An optical encoder's spindle carries a glass code disc at 3,000 rpm and is driven through a bellows coupling with a 10 mm clamping bore. Measured along the axis from the encoder's mounting seat, positive away from the motor, the coupling's hub covers -35 to -25 mm and the spindle must be free to shift 4 mm further into it; two bearings, 12 mm bore and 8 mm wide, lie at -16 to -8 mm and -4 to 4 mm under 25 N of preload; the disc's hub, 8 mm bore and 7 mm long, starts at 8 mm on a 0.5 mm shim. It runs at up to 104 °C, and 3,000 are built a year.

Run-out of this shaft throws the disc off centre or tilts it. The disc's tracks are centred on the running spindle before the glue is cured, which takes out the throw but not the tilt, so the bearing seats, the hub's seat and the shim's shoulder are ground in one holding after turning. Stainless 303 turns freely and needs no plating, which would spoil the ground fits.

The shaft is 50 mm long. A 15 mm collar, 4 mm wide, separates the two bearings, and each inner ring is pushed on from its own end against it. Both seats are 12.01 mm, a light press. Toward the coupling the shaft drops to a 9.98 mm stub, 14 mm long: 10 mm for the clamp and 4 mm to slide. At the other end it steps to 7.97 mm at 7.5 mm from the datum. That shoulder carries the shim, so changing the shim moves the disc without touching the bearings. In a plain corner under the shim a grinding wheel leaves a radius, and one of 0.2 mm would hold a close-fitting shim about 0.1 mm off the shoulder. That corner therefore has an undercut into both ground faces: 0.2 mm deep in the hub's seat over a width of 1 mm, and 0.1 mm deep in the shoulder out to a diameter of 9 mm, so that the wheel's rounded corner leaves nothing under the shim. From there out to 11.2 mm the shim rests on flat, ground shoulder.

The part in build123d (millimetres):

```python
"""Encoder shaft."""

from build123d import *

FRAME_AT, FRAME_L = 45, 170
REAR_BEARING, REAR_BEARING_AT, BEARING_GRIP = (30, 62, 16), 230, 0.01  # 6206; the grip takes 0.01 of the C3 clearance of every bearing
STUB_D, STUB_PLAY, STUB_AT = 10, 0.02, REAR_BEARING_AT + REAR_BEARING[2] + 1
REAR_AT = FRAME_AT + FRAME_L
CUP_L = 80
SEAT_H = 7
COUPLING_L = 30
HUB_L = 10
END_FLOAT = 4  # the encoder's stub slides in its hub, which takes up the tolerances of the motor's length
ENCODER_AT = REAR_AT + CUP_L + SEAT_H
SMALL_BEARING, INNER_BEARING_AT, OUTER_BEARING_AT = (12, 28, 8), -16, -4  # 6001
SMALL_COLLAR_D = 15
DISC_SEAT_D = 8
DISC_HUB_PLAY = 0.03
DISC_HUB_AT = 8
DISC_HUB_L = 7
SHIM = (DISC_SEAT_D, 14, 0.5)  # under the disc's hub; chosen from 0.2 to 0.8 by measuring from the shaft's shoulder to the slit mask
SEAT_CUT_W, SEAT_CUT_DEPTH, FACE_CUT_D, FACE_CUT_DEPTH = 1, 0.2, 9, 0.1  # undercut that keeps the grinding wheel's radius out from under the shim


def C(size):
    return "chamfer", size


def outline(points, plane=Plane.XZ):
    """A closed outline. A point's third entry, C(size), chamfers that corner."""
    with BuildSketch(plane) as sketch:
        with BuildLine():
            Polyline(*[p[:2] for p in points], close=True)
        make_face()
        for x, y, (kind, size) in [p for p in points if len(p) > 2]:
            corner = sketch.vertices().sort_by_distance((x, y, 0))[0]
            (chamfer if kind == "chamfer" else fillet)(corner, size)
    return sketch.sketch


STUB_R = (STUB_D - STUB_PLAY) / 2
SMALL_SEAT_R, DISC_SEAT_R = (SMALL_BEARING[0] + BEARING_GRIP) / 2, (DISC_SEAT_D - DISC_HUB_PLAY) / 2
COUPLING_END, SHIM_AT = STUB_AT + COUPLING_L - ENCODER_AT, DISC_HUB_AT - SHIM[2]
SMALL_STUB_AT = COUPLING_END + END_FLOAT
SMALL_SHAFT_FRONT = [(STUB_R, COUPLING_END - HUB_L, C(0.8)), (STUB_R, SMALL_STUB_AT), (SMALL_SEAT_R, SMALL_STUB_AT, C(0.3)),
                     (SMALL_SEAT_R, INNER_BEARING_AT + SMALL_BEARING[2]), (SMALL_COLLAR_D / 2, INNER_BEARING_AT + SMALL_BEARING[2])]
SHIM_UNDERCUT = [(DISC_SEAT_R, SHIM_AT + SEAT_CUT_W), (DISC_SEAT_R - SEAT_CUT_DEPTH, SHIM_AT + SEAT_CUT_W), (DISC_SEAT_R - SEAT_CUT_DEPTH, SHIM_AT - FACE_CUT_DEPTH),
                 (FACE_CUT_D / 2, SHIM_AT - FACE_CUT_DEPTH), (FACE_CUT_D / 2, SHIM_AT)]
SMALL_SHAFT_REAR = [(DISC_SEAT_R, DISC_HUB_AT + DISC_HUB_L, C(0.5)), *SHIM_UNDERCUT, (SMALL_SEAT_R, SHIM_AT, C(0.4)),
                    (SMALL_SEAT_R, OUTER_BEARING_AT), (SMALL_COLLAR_D / 2, OUTER_BEARING_AT)]

with BuildPart() as shaft:
    revolve(outline([(0, COUPLING_END - HUB_L), *SMALL_SHAFT_FRONT, *SMALL_SHAFT_REAR[::-1], (0, DISC_HUB_AT + DISC_HUB_L)]), Axis.Z)

result = shaft.part
```
